Design the piece by which a suction foot hangs on its swivel. Its underside, the datum, rests on a thrust washer of 62 to 75.6 mm diameter and on a 115 mm acetal ring; a 51 mm hub turns through its middle, and four posts with 9.8 mm shanks and 12 mm heads pass down through it on an 80 x 54 mm rectangle, their heads pulling down on its top. The pull is 800 N in all at proof load, or 33 N m of tilt after a knock; a fixed plate lies 17 mm above the datum, the foot is washed with alkaline foam, and 400 are built a year.

The load enters from the washer at a mean radius of 34.4 mm and leaves at the posts, 48.3 mm out. That is plate bending over a 13.9 mm lever, which a flat disc can take.

I use 3 mm 304 sheet, laser cut. At 800 N the moment is 800 x 13.9/(2π x 34.4) = 51 N mm per mm, or 34 MPa on average round the disc. It bends most midway between two posts 80 mm apart, where the section is 31 x 3 mm, or 46.5 mm³. Half the pull acts 21.9 mm from the disc's centreline and the posts hold it at 40 mm, so two such sections share 400 x 18.1 = 7,240 N mm, at 78 MPa. The tilt, spread over half the circle, has an arm of 43.8 mm and puts 33,000/43.8 = 753 N on one side. If that side's section takes it all, 753/2 x 18.1 = 6,815 N mm gives about 147 MPa. Both are below the steel's yield of about 210 MPa, the tilt by a factor of 1.4.

The middle hole is 53 mm, so the hub turns with 1 mm clear all round and the washer keeps its whole seat. The post holes are 10 mm, a close fit that places the posts. The outside matches the ring at 115 mm, which leaves 3.2 mm beyond each post head. The disc has no bends, so it can go in either way up.

The part in CadQuery (millimetres):

```python
"""Swivel cover. Carries the foot on the thrust washer."""

import cadquery as cq

SWIVEL_D = 115
DISC_T = 3
SWIVEL_SCREWS_X, SWIVEL_SCREWS_Y = 80, 54  # the four posts, set so that the screws into them can be driven from below, beside the foot's beam
POST_D = 10
HUB_D = 51
HUB_PLAY = 2  # in the cover

result = (
    cq.Workplane("XY")
    .circle(SWIVEL_D / 2)
    .circle((HUB_D + HUB_PLAY) / 2)
    .rarray(SWIVEL_SCREWS_X, SWIVEL_SCREWS_Y, 2, 2)
    .circle(POST_D / 2)
    .extrude(DISC_T)
)
```
